To lock a machine spindle, a ring piston squeezes a pack of thin rims against a housing. Some rims turn with the spindle; this part is the standing friction face between them.

- Turning discs: 1 mm thick, 88 mm radius. The piston presses between radius 78 and 88.
- Fixing points on the housing: four pairs of M5 threads on a 94.5 mm radius, at 0, 90, 180 and 270 degrees; 10 mm between the two of a pair.
- Housing bore radius 100.
- Eight return springs, 9 mm thick, pass through at 94 mm radius, 4 degrees to each side of the 45 degree diagonals.
- The rim must move up to 0.8 mm along the axis and come back by itself, yet have no play in turning.
- Torque on one part: 125 N m.
- About 250,000 lockings a year, in oil.
- Quantity: 600 a year.

No play in turning rules out splines or pins, so the plate carries its own springs. Four 2 mm slits, 30 degrees to each side of a screw pair, free straps 9 mm wide from the friction ring. A strap is soft along the axis and stiff in its own plane.

Each strap arm is about 40 mm long. Moved 0.8 mm, it sees 3 x 206,000 x 1 x 0.8 / 40² = 310 MPa. Mild steel would take a set; spring steel springs back. The 125 N m puts 330 N on each strap, shared by an arm that pulls and one that pushes.

The friction ring runs from 78 to 88 mm, as wide as the piston's push. Four 26 mm notches let the springs through in pairs. The outer radius of 99 clears the bore by 1 mm.

It is laser-cut, then ground flat to 1 mm, since the running gaps are small.

The part in CadQuery (millimetres):

```python
"""Clamp plate. A friction ring that hangs on both ends of four straps; the return springs pass between them."""

import math

import cadquery as cq

CLEAR = {4: 4.5, 5: 5.5, 6: 6.6, 8: 9, 12: 13.5}
CLAMP_IN = 78
DISC_R = 88
DISC_T = 1
STRAPS, STRAP_W, STRAP_SLIT, STRAP_ARC, STRAP_PITCH, SPRING_NOTCH = (94.5, 4, 0), 9, 2, 30, 10, 26
STRAP_HOLES = [(STRAPS[0], -STRAP_PITCH / 2), (STRAPS[0], STRAP_PITCH / 2)]

outer = STRAPS[0] + STRAP_W / 2
slit_r = outer - STRAP_W - STRAP_SLIT / 2
slit_in, slit_out = slit_r - STRAP_SLIT / 2, slit_r + STRAP_SLIT / 2
c, s = math.cos(math.radians(STRAP_ARC)), math.sin(math.radians(STRAP_ARC))
tip = (slit_r * c - STRAP_SLIT / 2 * s, slit_r * s + STRAP_SLIT / 2 * c)

plate = cq.Workplane("XY").circle(outer).circle(CLAMP_IN).extrude(DISC_T)

# one strap: the slit behind it and its two holes
strap = (
    cq.Workplane("XY")
    .moveTo(slit_in * c, -slit_in * s)
    .threePointArc((slit_in, 0), (slit_in * c, slit_in * s))
    .threePointArc(tip, (slit_out * c, slit_out * s))
    .threePointArc((slit_out, 0), (slit_out * c, -slit_out * s))
    .threePointArc((tip[0], -tip[1]), (slit_in * c, -slit_in * s))
    .close()
    .extrude(DISC_T)
)
holes = cq.Workplane("XY").pushPoints(STRAP_HOLES).circle(CLEAR[5] / 2).extrude(DISC_T)

notch = (
    cq.Workplane("XY")
    .center(DISC_R + 0.5 + SPRING_NOTCH / 2, 0)
    .rect(SPRING_NOTCH, SPRING_NOTCH)
    .extrude(DISC_T)
    .edges("|Z")
    .fillet(3)
)

for k in range(STRAPS[1]):
    angle = 360 * k / STRAPS[1]
    plate = (
        plate.cut(strap.rotate((0, 0, 0), (0, 0, 1), angle))
        .cut(holes.rotate((0, 0, 0), (0, 0, 1), angle))
        .cut(notch.rotate((0, 0, 0), (0, 0, 1), angle + 45))
    )

result = plate
```
